- Connects an artificial foot to the shin tube, with adjustable tilt.
- Datum: the neck plane of the foot's pyramid, heights upward.
- The pyramid is 11 mm high and widens from 12.5 to 18 mm square, above a dome of 22 mm radius that seats this part.
- Four M8 × 14 set screws press square on the flanks at 6.5 mm height. At least 6° of tilt is needed toward each.
- The aluminium shin tube is 34 mm outside with a 2 mm wall, and its lower end stands at 21 mm. Its bore has a 1 mm chamfer there, which clears a radius at the spigot's root.
- Strain gauges line the tube's bore from 84 mm up and must stay dry.
- Toe-off bends the joint fore and aft with 137 N m at the tube's end. One overload of 3.4 times that must not break it.
- 150 a year.

A clamp round the tube would add a slit and a screw where the moment is high, so this joint goes inside the tube and is permanent. A spigot of 29.9 mm reaches 55 mm up, to 76 mm, and is bonded. A 4 mm cross pin backs up the bond. It lies across the leg, where fore-and-aft bending does not stress the tube.

The spigot's bore tapers from 16 mm at its floor to 27 mm at the top, so metal stays where the moment is. At the root the section modulus is 2,390 mm³: 137 N m give 57 MPa, and 197 MPa in the overload. Titanium grade 5 carries that with ease and is light.

A 6 mm floor between spigot and socket keeps water from the gauges. The pin's hole opens into the bore above that floor, so the pin is pressed in, m6 in H7, while the bond is wet, and the adhesive seals it. The socket is 26 mm square, which allows 7° of tilt. The piece is turned, and the square is milled.

CAD program (FreeCAD, mm):

```python
"""Ankle receiver. Its spigot is bonded and pinned into the sensor tube, which its floor seals."""

import FreeCAD as App
import Part
from FreeCAD import Vector
from math import radians, sqrt, tan

X = Vector(1, 0, 0)
Y = Vector(0, 1, 0)
Z = Vector(0, 0, 1)
BOND = 0.1
THROUGH = 400

PYRAMID_NECK = 12.5
PYRAMID_FLANK = 14
PYRAMID_CORNERS = 22
DOME_R = 22
DOME_CENTRE = -sqrt(DOME_R**2 - PYRAMID_CORNERS**2 / 4)
RECEIVER_D = 44
RECEIVER_FACE = -4
RECEIVER_ROOF = 13
RECEIVER_BEVEL = 2
RECEIVER_ROOM, RECEIVER_CORNER = 26, 6.5  # square, so that the pyramid tilts 7 degrees toward each screw
ALIGN_D, ALIGN_L, ALIGN_HEIGHT = 8, 14, 6.5  # M8 set screws, square to the flanks
SHIN_TUBE_D = 34
TUBE_WALL = 2
ANKLE_SHOULDER, ANKLE_TOP, ANKLE_FLOOR = 21, 76, 19
ANKLE_BORE, ANKLE_ROOT = (16, 27), 1
ANKLE_PIN, ANKLE_PIN_Z = (4, 35), 25  # backs up the bond; it lies across the leg, where the tube is not bent, so far over the tube's end


def corners(*profile):
    """Points of the half section from (diameter, height) corners."""
    return [Vector(d / 2, 0, z) for d, z in profile]


def cross_hole(z, d, width=THROUGH / 4):
    """A hole along x at a height."""
    return Part.makeCylinder(d / 2, width, Vector(-width / 2, 0, z), X)


def align_screws():
    """Places of a receiver's four set screws, their tips on the pyramid's flanks."""
    tip = Vector(PYRAMID_NECK / 2 + ALIGN_HEIGHT * tan(radians(PYRAMID_FLANK)), 0, ALIGN_HEIGHT)
    flank = App.Placement(tip, App.Rotation(Y, 90 + PYRAMID_FLANK))
    head = App.Placement(Vector(0, 0, ALIGN_L), App.Rotation())
    return [App.Placement(Vector(), App.Rotation(Z, 90 * k)) * flank * head for k in range(4)]


def receiver_socket():
    side = RECEIVER_ROOM / 2
    room = Part.makeBox(RECEIVER_ROOM, RECEIVER_ROOM, RECEIVER_ROOF - RECEIVER_FACE, Vector(-side, -side, RECEIVER_FACE))
    upright = [e for e in room.Edges if e.BoundBox.ZLength > 1]
    room = room.makeFillet(RECEIVER_CORNER, upright)
    dome = Part.makeSphere(DOME_R, Vector(0, 0, DOME_CENTRE))
    screw = Part.makeCylinder(ALIGN_D / 2, ALIGN_L + 3, Vector(0, 0, 4), -Z)
    return [room, dome] + [screw.transformed(place.toMatrix()) for place in align_screws()]


spigot = SHIN_TUBE_D - 2 * TUBE_WALL - BOND

lower = Part.makePolygon(corners(
    (0, RECEIVER_FACE),
    (RECEIVER_D - 2 * RECEIVER_BEVEL, RECEIVER_FACE),
    (RECEIVER_D, RECEIVER_FACE + RECEIVER_BEVEL),
    (RECEIVER_D, RECEIVER_ROOF - 2),
    (SHIN_TUBE_D, ANKLE_FLOOR),
    (SHIN_TUBE_D, ANKLE_SHOULDER),
    (spigot + 2 * ANKLE_ROOT, ANKLE_SHOULDER),
))
upper = Part.makePolygon(corners(
    (spigot, ANKLE_SHOULDER + ANKLE_ROOT),
    (spigot, ANKLE_TOP - 0.5),
    (spigot - 1, ANKLE_TOP),
    (ANKLE_BORE[1], ANKLE_TOP),
    (ANKLE_BORE[0], ANKLE_FLOOR),
    (0, ANKLE_FLOOR),
    (0, RECEIVER_FACE),
))
inset = ANKLE_ROOT * (1 - sqrt(0.5))
root = Part.Arc(
    Vector(spigot / 2 + ANKLE_ROOT, 0, ANKLE_SHOULDER),
    Vector(spigot / 2 + inset, 0, ANKLE_SHOULDER + inset),
    Vector(spigot / 2, 0, ANKLE_SHOULDER + ANKLE_ROOT),
).toShape()
half = Part.Face(Part.Wire(lower.Edges + [root] + upper.Edges))

receiver = half.revolve(Vector(0, 0, 0), Z, 360)
receiver = receiver.cut(cross_hole(ANKLE_SHOULDER + ANKLE_PIN_Z, ANKLE_PIN[0]))
for tool in receiver_socket():
    receiver = receiver.cut(tool)

result = receiver.removeSplitter()
Part.show(result)
```
